Suction holds a screw at the front of a sleeve, and a turning screwdriver bit runs through that sleeve. Air must not leak in at the rear, where the bit's hexagon enters.

- The bit's hexagon is 6.35 mm across flats. It turns at up to 890 rpm and slides lengthwise through the seal by up to 35 mm.
- The seal sits in a recess in the end of a bronze holder that doesn't turn: 12.1 mm across, 6.3 mm deep, with an 8.5 mm hole in its floor.
- A washer with an 8.4 mm hole closes the recess.
- The pressure inside is 0.2 bar below the room's. A small leak is acceptable.
- The bit is inserted from the holder's side.
- 12 a year.

A fixed round seal can't close on a turning hexagon. I therefore let the seal turn with the bit: a loose steel bush with a hexagonal hole, running in the bronze recess.

It is 12 mm across and 6 mm long, with 0.1 mm of play round it and 0.3 mm endways. Room pressure pushes it onto the recess floor. Over the floor's hole, less the bit's section, this gives at least 0.02 N/mm² x (57 - 35) mm² = 0.4 N. That flat ring is the running seal, and steel on bronze suits the light rubbing.

The hexagon is 6.4 mm across flats, so the bit slides with 0.05 mm of play. Some air leaks there, which the brief allows. The bush is turned and drilled 6.5 mm, then broached. The front of the hole opens to 7.5 mm to lead the bit in. Free-cutting steel machines cleanly and is blackened afterwards.

CAD program (build123d, mm):

```python
"""Seal bush."""

from build123d import *

LEAD_IN, EDGE_BREAK = 0.5, 0.3
CHUCK_HEX = 6.4
CHUCK_PILOT = 6.5
BUSH_D = 12
BUSH_L = 6


def facing(way, level, pattern, origin=Vector()):
    """Places on a face that looks along way and lies at level; the pattern is taken from origin."""
    k = "XYZ".index(way[1])
    u, v = (n for i, n in enumerate(origin) if i != k)
    normal = [float(way[0] + "1") if i == k else 0 for i in range(3)]
    return [Plane(origin=[a - u, b - v][:k] + [level] + [a - u, b - v][k:], z_dir=normal).location for a, b in pattern]


def round_tool(*corners):
    """A hole from its mouth down, by (diameter, depth) corners."""
    points = [(0, 0, 0), *((d / 2, 0, -depth) for d, depth in corners)]
    points += [(0, 0, points[-1][2])] if points[-1][0] else []
    return Solid.revolve(Face(Wire.make_polygon(points)), 360, Axis.Z)


def holes(tool, way, level, pattern, origin=Vector()):
    with Locations(*facing(way, level, pattern, origin)):
        add(tool, mode=Mode.SUBTRACT)


def stepped(start, *steps):
    """Half section about X, from start through (diameter, end) steps."""
    points = [(start, 0)]
    for d, end in steps:
        points += [(points[-1][0], d / 2), (end, d / 2)]
    return Face(Wire.make_polygon([*points, (points[-1][0], 0)]))


with BuildPart() as bush:
    revolve(stepped(0, (BUSH_D, BUSH_L)), Axis.X)
    chamfer(bush.edges().filter_by(GeomType.CIRCLE), EDGE_BREAK)
    with BuildSketch(Plane.YZ):  # ISO 1173 F 6.3
        RegularPolygon(CHUCK_HEX / 2, 6, major_radius=False)
    extrude(amount=BUSH_L, mode=Mode.SUBTRACT)
    holes(round_tool((CHUCK_PILOT + 2 * LEAD_IN, 0), (CHUCK_PILOT, LEAD_IN), (CHUCK_PILOT, BUSH_L)), "+X", BUSH_L, [(0, 0)])

result = bush.part
```
